This is the wearing face of a 100 mm flat vacuum cup that lifts smooth, lightly oiled sheet at -60 to -90 kPa. It is carried by a plate 72 mm across and 3 mm thick, whose top face is the datum and lies against a disc 83 mm across. Four M4 screws on a 55 mm circle pass up through the plate, and their heads, 7 mm across, reach 7 mm below the datum. The plate also has eight evenly spaced 5 mm holes on a 44 mm circle, the nearest 22.5 degrees to either side of each screw, and a 20.3 mm bore in the middle where the air leaves. The sheet must not touch the screw heads or shut off the air, and must not slip or be drawn into the hollow. The lip should give about 4 mm to find its seal. We need 2,000 a year.

Oil and grip point to nitrile, at 55 Shore A. It is compression moulded and cured onto the plate, and also fills the plate's eight holes, which key it against sideways drag.

The lip runs from an 80 mm back out to 100 mm, 12 mm below the datum, and thins to a 0.8 mm rim so that it bends first at the edge. A 5 mm blend joins it to the roof of the hollow, 6 mm down. Four rings of cleats stand 2 mm below that roof, so the lip gives 4 mm before they land and support the sheet. Their faces are 1 mm below the screw heads. Eight radial channels, at least 3 mm wide, keep air moving to the 23 mm centre hole once the cleats are down.

Cleats and channels have 10 degrees of draft to leave the mould. Bores of 9 mm give the screw heads and a key their way in.

The model, in FreeCAD:

```python
"""Pad. Nitrile, 55 Shore A, cured onto the pad plate. Origin: the middle of its back."""

from math import atan2, cos, radians, sin, tan
import FreeCAD as App
import Part
from FreeCAD import Vector

LIP_D = 100
LIP_RIM = 0.8
LIP_LAND = 1
PAD_H = 12
PAD_BACK_D = 80
ROOF_D = 76
ROOF_T = 6  # from the back to the hollow's roof
ROOT_R = 5  # blend of lip and roof
PAD_HOLE_D = 23
CLEAT_RINGS = (29, 42, 55, 68)  # mean diameters
CLEAT_W = 2.5
CLEAT_H = 2  # the lip gives 4 before the cleats land
CLEAT_DRAFT = 10
CHANNELS = 8  # air ways across the cleats
CHANNEL_W = 3
HEAD_ROOM_D = 9
PLATE_D = 72
PLATE_T = 3
KEY_HOLES = 8  # the rubber keys into them
KEY_HOLE_D = 5
KEY_CIRCLE = 44
PAD_SCREWS = 4
PAD_CIRCLE = 55
KEY_TURN = 180 / KEY_HOLES

ORIGIN, AXIS = Vector(0, 0, 0), Vector(0, 0, 1)


def polar(shape, count, start=0):
    """Copies of a shape, evenly spaced about the pad's axis."""
    return [shape.rotated(ORIGIN, AXIS, start + i * 360 / count) for i in range(count)]


flare = CLEAT_H * tan(radians(CLEAT_DRAFT))
roof_z, cleat_end = -ROOF_T, -ROOF_T - CLEAT_H

half = CHANNEL_W / 2
channel = Part.Face(Part.makePolygon([
    Vector(0, -half - flare, cleat_end), Vector(0, half + flare, cleat_end),
    Vector(0, half, roof_z), Vector(0, -half, roof_z),
    Vector(0, -half - flare, cleat_end),
])).extrude(Vector(ROOF_D / 2, 0, 0))

rings = []
half = CLEAT_W / 2
for d in CLEAT_RINGS:
    r = d / 2
    profile = Part.makePolygon([
        Vector(r - half, 0, cleat_end), Vector(r + half, 0, cleat_end),
        Vector(r + half + flare, 0, roof_z), Vector(r - half - flare, 0, roof_z),
        Vector(r - half, 0, cleat_end),
    ])
    rings.append(Part.Face(profile).revolve(ORIGIN, AXIS, 360))
cleats = rings[0].multiFuse(rings[1:]).cut(polar(channel, CHANNELS))

# the root's arc, tangent to the roof and the lip
slope = atan2(PAD_H - ROOF_T, LIP_D / 2 - LIP_LAND - ROOF_D / 2)
setback = ROOT_R * tan(slope / 2)
root_start = Vector(ROOF_D / 2 - setback, 0, -ROOF_T)
root_centre = root_start - Vector(0, 0, ROOT_R)
root_mid = root_centre + Vector(ROOT_R * sin(slope / 2), 0, ROOT_R * cos(slope / 2))
root_end = root_centre + Vector(ROOT_R * sin(slope), 0, ROOT_R * cos(slope))

root = Part.Arc(root_start, root_mid, root_end).toShape()
outline = Part.makePolygon([
    root_end,
    Vector(LIP_D / 2 - LIP_LAND, 0, -PAD_H),
    Vector(LIP_D / 2, 0, -PAD_H),
    Vector(LIP_D / 2, 0, LIP_RIM - PAD_H),
    Vector(PAD_BACK_D / 2, 0, 0),
    Vector(PLATE_D / 2, 0, 0),
    Vector(PLATE_D / 2, 0, -PLATE_T),
    Vector(PAD_HOLE_D / 2, 0, -PLATE_T),
    Vector(PAD_HOLE_D / 2, 0, -ROOF_T),
    root_start,
])
section = Part.Face(Part.Wire([root] + outline.Edges))
pad = section.revolve(ORIGIN, AXIS, 360)

key = Part.makeCylinder(KEY_HOLE_D / 2, PLATE_T, Vector(KEY_CIRCLE / 2, 0, -PLATE_T))
pad = pad.multiFuse([cleats] + polar(key, KEY_HOLES, KEY_TURN))

head_room = Part.makeCylinder(HEAD_ROOM_D / 2, PAD_H, Vector(PAD_CIRCLE / 2, 0, -PAD_H))
pad = pad.cut(polar(head_room, PAD_SCREWS))

result = pad.removeSplitter()
Part.show(result)
```
